This part tilts at the nose of a quadcopter, holding the pilot's camera and, below it, an action camera. Datum: the tilt axis at mid-width; x left, y backward, z up along the camera's own axes, in mm.

- Pilot's camera: 19 x 19 body from y -3 to 8.5, a 12 mm lens barrel in front, an M2 thread in each side on the tilt axis.
- Side plates: inner faces at x ±12, bores 8.2; caps seat at x ±14.8.
- Tilt clamp: an M3 screw from each side at y 13.2, z -2.8, into a block that fills the space behind the camera.
- Action camera, 120 g: two fingers 3 thick and 15 across, 6.3 apart, on an M5 bolt at z -28. The lock nut, 8 across flats and 4.7 high, with a round collar 7.7 wide standing 1.5 beyond that, must stay put when the bolt is out.
- A landing can put about 130 N on the action camera.
- 150 a year.

The side plates leave 24 mm and the camera takes 19, so the cradle is a box 24 mm wide with a 19.2 mm room and 2.4 mm walls. The camera slides in from behind and looks out through a 13 mm opening. Trunnions of 8 mm stand on the walls, bored for the M2 screws, so the camera's own fixings lie on the tilt axis.

The walls run back as two ears around the clamp screws. They are thin, and rely on the block between them for support.

Below, two slots of 3.2 mm leave three fingers for the action camera's two, and the bolt squeezes all five. The nut sits in a hexagonal pocket inside a 12 mm boss. The boss's mouth is 8.3 mm wide, and the nut snaps in past it. Its corners would measure 9.2 if they were sharp, but a standard nut's may be only 8.8. A mouth of 8.6 mm might then catch them by just 0.1 mm a side, which the print's scatter can use up, and the nut could drop out. At 8.3 mm the lip catches them by at least 0.25 mm a side, and the nut's collar still has 0.3 mm of room all round.

It is powder printed in PA12, lying on its side. The layers then run along the fingers, which a landing bends, and round the bores.

The model, in build123d:

```python
"""Camera cradle. About its pivot, looking toward -y. Holds the pilot's camera, and carries the action camera below."""

import math
from build123d import *

GAP = 0.2  # between prints that go into each other
LEAD_IN = 0.5
M2_CLEAR = 2.4
M3_CLEAR = 3.4
CHEEK_X = 12
TRUNNION_D = 8
CAP_X = 14.8
CLAMP_R, CLAMP_ANGLE = 13.5, 12  # the screws that clamp the tilt lie behind the pivot, this far below the camera's axis
CLAMP_D = 9
HINGE_DROP = 28
FINGER_R, FINGER_T, FINGER_PITCH, FINGERS_W = 7.5, 3, 6.3, 18  # action camera mount: 3 mm fingers, 15 across, M5
HINGE_SEAT = 6.8  # of the hinge bolt's head and of its nut
HINGE_NUT_AF, HINGE_NUT_H, NUT_BOSS_D, NUT_LIP = 8, 4.7, 12, 0.8  # the nut snaps into a boss, behind a lip
CAMERA_W = 19
CAMERA_ROOM = CAMERA_W + GAP
UP = (Align.CENTER, Align.CENTER, Align.MIN)
CUT = Mode.SUBTRACT
SIDES = (1, -1)


def polar(r, angle, about=(0, 0)):
    return about[0] + r * math.cos(math.radians(angle)), about[1] + r * math.sin(math.radians(angle))


def outline(points, radius=0, grow=0):
    """A polygon, grown or shrunk, with round corners."""
    with BuildSketch() as sketch:
        Polygon(*points, align=None)
        if grow:
            offset(amount=grow, kind=Kind.INTERSECTION)
        if radius:
            fillet(sketch.vertices(), radius)
    return sketch.sketch


def prism(sketch, start, end, plane=Plane.XY, mode=Mode.ADD):
    """Extrudes a sketch between two heights over a plane."""
    return extrude(plane.offset(start) * sketch, amount=end - start, dir=plane.z_dir, mode=mode)


def block(xs, ys, zs, mode=Mode.ADD):
    with Locations((sum(xs) / 2, sum(ys) / 2, sum(zs) / 2)):
        Box(*(abs(b - a) for a, b in (xs, ys, zs)), mode=mode)


def rounds(places, d, start, end, plane=Plane.XY, mode=Mode.ADD):
    """Round bosses, or holes, between two heights over a plane."""
    with Locations(plane.offset(min(start, end))), Locations(*places):
        Cylinder(d / 2, abs(end - start), align=UP, mode=mode)


def hexagons(places, across, turn=0):
    with BuildSketch() as sketch:
        with Locations(*places):
            RegularPolygon(across / 2, 6, major_radius=False, rotation=turn)
    return sketch.sketch


def rounded_box(w, h, radius, at=(0, 0)):
    with BuildSketch() as sketch:
        with Locations(at):
            RectangleRounded(w, h, radius)
    return sketch.sketch


def spigot(sketch, start, end, plane=Plane.XY, lead=LEAD_IN):
    """A prism to be added to a piece, with a chamfer at its end."""
    with BuildPart() as part:
        prism(sketch, *sorted((start, end)), plane)
        chamfer(part.faces().sort_by(Axis(plane.origin, plane.z_dir))[-1 if end > start else 0].edges(), lead)
    return part.part


def bores(places, d, mouth, end, plane=Plane.XY, lead=LEAD_IN):
    """Holes with a lead-in at their mouth."""
    rounds(places, d, mouth, end, plane, CUT)
    radii = (d / 2 + lead, d / 2) if end > mouth else (d / 2, d / 2 + lead)
    with Locations(plane.offset(mouth if end > mouth else mouth - lead)), Locations(*places):
        Cone(*radii, lead, align=UP, mode=CUT)


def circles(places, d):
    with BuildSketch() as sketch:
        with Locations(*places):
            Circle(d / 2)
    return sketch.sketch


ACROSS, ALONG = Plane.YZ, Plane.XZ  # heights over ALONG run toward the nose
CLAMP = polar(CLAMP_R, -CLAMP_ANGLE)


def finger_plan(root, centre):
    with BuildSketch() as plan:
        with Locations((0, centre)):
            Circle(FINGER_R)
        with Locations((0, (root + centre) / 2)):
            Rectangle(2 * FINGER_R, abs(root - centre))
    return plan.sketch


half, heel, hinge = CAMERA_ROOM / 2, -HINGE_DROP + FINGER_R + 4.5, [(0, -HINGE_DROP)]
lip = HINGE_SEAT + HINGE_NUT_H + 0.1
with BuildPart() as cradle:
    side = [(-9.5, -11), (-9.5, 3), (-4, 11), (7.5, 11), polar(CLAMP_D / 2, 38, CLAMP), polar(CLAMP_D / 2, -30, CLAMP), (13.2, -12), (FINGER_R, -14),
            (FINGER_R, heel), (-FINGER_R, heel)]
    prism(outline(side) + circles([CLAMP], CLAMP_D), -CHEEK_X, CHEEK_X, ACROSS)
    block((-half, half), (-3, CLAMP_R + CLAMP_D), (-half, half), CUT)
    prism(rounded_box(13, 13, 2.5), 0, 10, ALONG, CUT)  # the lens looks out here
    block((-6.5, 6.5), (-10, -6), (3, 9), CUT)
    prism(finger_plan(heel, -HINGE_DROP), -FINGERS_W / 2, FINGERS_W / 2, ACROSS)
    for s in SIDES:
        x = s * FINGER_PITCH / 2
        block((x - (FINGER_T + GAP) / 2, x + (FINGER_T + GAP) / 2), (-10, 10), (heel - 0.5, -40), CUT)
        add(spigot(circles([(0, 0)], TRUNNION_D), s * CHEEK_X, s * CAP_X, ACROSS, 0.3))
    rounds([(0, 0)], M2_CLEAR, -CAP_X, CAP_X, ACROSS, CUT)
    rounds([CLAMP], M3_CLEAR, -CHEEK_X, CHEEK_X, ACROSS, CUT)
    add(spigot(circles(hinge, NUT_BOSS_D), -FINGERS_W / 2, -lip - NUT_LIP, ACROSS, 0.4))
    rounds(hinge, 5.3, -FINGERS_W, FINGERS_W, ACROSS, CUT)
    rounds(hinge, 10, HINGE_SEAT, FINGERS_W / 2, ACROSS, CUT)
    prism(hexagons(hinge, HINGE_NUT_AF + GAP), -lip, -HINGE_SEAT, ACROSS, CUT)
    bores(hinge, HINGE_NUT_AF + 0.3, -lip - NUT_LIP, -lip, ACROSS, 0.4)  # the lip closes over the nut's corners, which may measure only 8.8

result = cradle.part
```
